A soft five-petalled flower, about 125 mm across, decorates the foot end of a doll's bed, and this piece is its flat back, 10,000 a year. A plush face, 18 mm deep and filled with fibre, is sewn to it all round with 6 mm turned in, and the back is fixed to a flat whitewashed panel whose arched top edge is 47 mm above the flower's centre. Children will grab the flower, so it must stay on under a pull of 66.8 N.

Felt does not fray, so the edge needs no hem and the plush can be sewn straight to it. It is 3 mm thick and takes glue well, which fixes the flower without hardware that a child could reach.

The outline is five lobes of 24 mm radius, centred 39 mm from the middle, about 122 mm wide and 119 mm high. Between the lobes the notches are rounded to 4 mm, so the seam can turn there and a steel rule can be bent to the shape. One die cuts the piece in a single stroke.

The top petal rises 16 mm above the panel's edge. About 9,000 mm² still lies on the wood, so a straight pull of 66.8 N is under 0.01 MPa. A child will peel rather than pull straight, and that needs a test.

CAD program (FreeCAD, mm):

```python
"""Flower back."""

import math

import FreeCAD as App
import Part
from FreeCAD import Vector

PETALS = 5
PETAL_R = 24
PETAL_OUT = 39
NOTCH_R = 4
BACKING_T = 3


def polar(r, angle, center=Vector(0, 0, 0)):
    a = math.radians(angle)
    return center + Vector(r * math.cos(a), r * math.sin(a), 0)


def petals():
    step = 360 / PETALS
    notch = math.degrees(math.asin(PETAL_OUT * math.sin(math.pi / PETALS) / (PETAL_R + NOTCH_R)))
    half = step / 2 + notch
    notch_out = (
        PETAL_OUT * math.cos(math.pi / PETALS)
        + (PETAL_R + NOTCH_R) * math.cos(math.radians(notch))
        - NOTCH_R
    )
    edges = []
    for i in range(PETALS):
        angle = 90 + i * step
        center = polar(PETAL_OUT, angle)
        next_center = polar(PETAL_OUT, angle + step)
        start = polar(PETAL_R, angle - half, center)
        end = polar(PETAL_R, angle + half, center)
        next_start = polar(PETAL_R, angle + step - half, next_center)
        edges.append(Part.Arc(start, polar(PETAL_OUT + PETAL_R, angle), end).toShape())
        edges.append(Part.Arc(end, polar(notch_out, angle + step / 2), next_start).toShape())
    return Part.Face(Part.Wire(edges))


result = petals().extrude(Vector(0, 0, BACKING_T))
Part.show(result)
```
